An android's head nods on two of these pins, and its jaw hangs on their outer ends. Datum: the pin's axis, and the outward face of the bearing's inner ring at 0; outward is plus.

- Bearing: 8 × 16 × 5 mm, from −5 to 0. The ring must sit tight.
- Head frame's cheek: 2.28 mm sheet with its outer face at 4.68, a reamed 10 mm hole, and M2 threads 8.5 mm before and behind it. The pin goes in from outside.
- Jaw: inner face at 10.4. It turns on a shoulder screw with an M3 thread.
- Angle sensor, at one of the two pins: face at −7.1. It reads a disc magnet, 6 × 2.5 mm, carried by that pin and turning with it.
- Load: about 115 N across the bearing; ±15° of nod.
- Four a year.

115 N acting 6 mm from the cheek bends an 8 mm journal with only 14 MPa, so fits and places settle this pin, not strength. It is turned from stainless steel 303, which cuts cleanly and barely disturbs the magnet's field.

From inside outward, the journal is 8.005 mm for a light press in the ring. A 9.96 mm shoulder bears on the ring and passes through the cheek's 10 mm hole, which centres the pin. A 23 mm flange, 2.5 mm thick, lies on the cheek's outer face, with two 2.4 mm holes for the M2 screws. Journal, shoulder and flange face are cut in one chucking, so they run true to each other.

The 8 mm boss ends at 10.2, which keeps it 0.2 mm clear of the jaw, and it is threaded M3 for the jaw's screw. A recess 6.1 mm wide and 1 mm deep in the inner end centres the magnet and brings it within 0.6 mm of the sensor.

The model, in FreeCAD:

```python
"""Pitch pin. The head nods on its inner end, which has a recess for the pitch magnet, and the jaw hangs on a screw in its outer end."""

import FreeCAD as App
import Part
from FreeCAD import Vector

SOCKET_MOUNT = (16, 1.5, 9)
SHEET_T = 2.28
PITCH_BEARING = (8, 16, 5)
PITCH_FITS = (0.005, 0.01)
YOKE = (48, 64, 10)
PITCH_MAGNET = (6, 2.5)
MAGNET_SUNK = 1
CHEEK_X = 27.5
PIN_SHOULDER_D = 10
PIN_FLANGE_D = 23
PIN_FLANGE_T = 2.5
PIN_SCREW_Y = 8.5
JAW_X = 35.5
CLEAR = {1.6: 1.8, 2: 2.4, 2.5: 2.9, 3: 3.4, 4: 4.5, 5: 5.5, 8: 9}
PITCH = {1.6: 0.35, 2: 0.4, 2.5: 0.45, 3: 0.5, 4: 0.7, 5: 0.8, 8: 1.25, SOCKET_MOUNT[0]: SOCKET_MOUNT[1]}


def turned(profile):
    """A solid of revolution about z from corners (r, z)."""
    points = [Vector(r, 0, z) for r, z in profile]
    face = Part.Face(Part.makePolygon(points + points[:1]))
    return face.revolve(Vector(0, 0, 0), Vector(0, 0, 1), 360)


def drilled(holes):
    """The room of holes (mouth, way in, diameter, depth), or with a fifth number the depth of a thread of that diameter in a blind core hole."""
    rooms = []
    for at, way, d, depth, *thread in holes:
        core = d - PITCH[d] if thread and thread[0] < depth else d
        rooms.append(Part.makeCylinder(core / 2, depth, Vector(*at), Vector(*way)))
        if core < d:
            rooms.append(Part.makeCylinder(d / 2, thread[0], Vector(*at), Vector(*way)))
    return rooms


DOWN = (0, 0, -1)
CHAMFER = 0.5

BEARING_FLANGE = (18, 1.1)
PIN_X = YOKE[0] / 2 + BEARING_FLANGE[1]  # the pin's shoulder bears on the inner ring here
PIN_FLANGE_Z, PIN_END = CHEEK_X + SHEET_T - PIN_X, JAW_X - 0.2 - PIN_X
JOURNAL_R = (PITCH_BEARING[0] + PITCH_FITS[0]) / 2  # F688
PIN_RECESS = PITCH_MAGNET[0] + 0.1
PIN_JOURNAL = [(JOURNAL_R - CHAMFER, -PITCH_BEARING[2]), (JOURNAL_R, CHAMFER - PITCH_BEARING[2]), (JOURNAL_R, 0), (PIN_SHOULDER_D / 2 - 0.02, 0),
               (PIN_SHOULDER_D / 2 - 0.02, PIN_FLANGE_Z), (PIN_FLANGE_D / 2, PIN_FLANGE_Z)]
PIN_BOSS = [(PIN_FLANGE_D / 2, PIN_FLANGE_Z + PIN_FLANGE_T), (4, PIN_FLANGE_Z + PIN_FLANGE_T), (4, PIN_END)]
PIN_HOLES = [((0, 0, PIN_END), DOWN, 3, 9, 7), *(((0, side * PIN_SCREW_Y, PIN_FLANGE_Z + PIN_FLANGE_T), DOWN, CLEAR[2], PIN_FLANGE_T) for side in (1, -1))]

r, end = PIN_RECESS / 2, -PITCH_BEARING[2]

result = turned([(0, end + MAGNET_SUNK), (r, end + MAGNET_SUNK), (r, end), *PIN_JOURNAL, *PIN_BOSS, (0, PIN_END)])
for room in drilled(PIN_HOLES):
    result = result.cut(room)
Part.show(result)
```
